The ground roller of a flail head is a tube of 75 mm outside and 67 mm inside diameter. Each end needs a plug that carries it on a 6205 bearing (25 x 52 x 15), whose inboard face lies 18 mm outside the tube's end. A fixed 25 mm stub comes in from outside and ends 2 mm past that face, and the plate that holds it stands 47 mm from the tube's end. The roller carries the head's 140 kg over stones, so one end may see 4 kN. It rolls through mud and wet grass and should have no step where grass can wrap. Yearly need: 120.

The plug has to centre on the tube and hold the bearing true to it, so both surfaces are turned on one piece of S355.

A spigot of 66.7 mm enters the tube by 10 mm and centres it. The shoulder rests on the tube's end and is welded there. Outside, the plug keeps the tube's 75 mm, so there is no step from tube to plug. It ends 44 mm from the tube's end, which leaves 3 mm to the plate. A plug that ended just past the bearing, at 36 mm, would leave 11 mm, and in that gap grass can wrap round the stub and pack against the bearing.

The bearing sits in a bore of 51.98 mm, a light press fit, because the outer ring turns with the roller. The bore starts 18 mm from the tube's end and is 26 mm deep, so the 15 mm bearing lies 11 mm inside the mouth. A wall of 11.5 mm surrounds it. The shoulder behind it is open to 40 mm, which holds the outer ring and clears the inner one. A 6 mm deep recess there leaves 4 mm ahead of the stub's tip. The rest is solid and closes the tube against water.

The part in CadQuery (millimetres):

```python
"""Roller end. Along +z outward from the tube's end."""

import cadquery as cq

RING_GRIP = 0.02
B6205 = (25, 33.6, 52, 15)
GROUND_ROLLER_D = 75
GROUND_TUBE_HALF = 575
GROUND_BEARING_X = 593

R, r, seat = GROUND_ROLLER_D / 2, (B6205[2] - RING_GRIP) / 2, GROUND_BEARING_X - GROUND_TUBE_HALF
end = seat + B6205[3] + 11  # 3 mm short of the plate, so that grass can't wrap round the stub

result = (
    cq.Workplane("XZ")
    .polyline([
        (0, -10), (R - 5.15, -10), (R - 4.15, -9), (R - 4.15, 0), (R, 0),
        (R, end - 2), (R - 2, end), (r + 1, end), (r, end - 1), (r, seat),
        (20, seat), (20, seat - 6), (0, seat - 6),
    ])
    .close()
    .revolve(360, (0, 0, 0), (0, 1, 0))
)
```
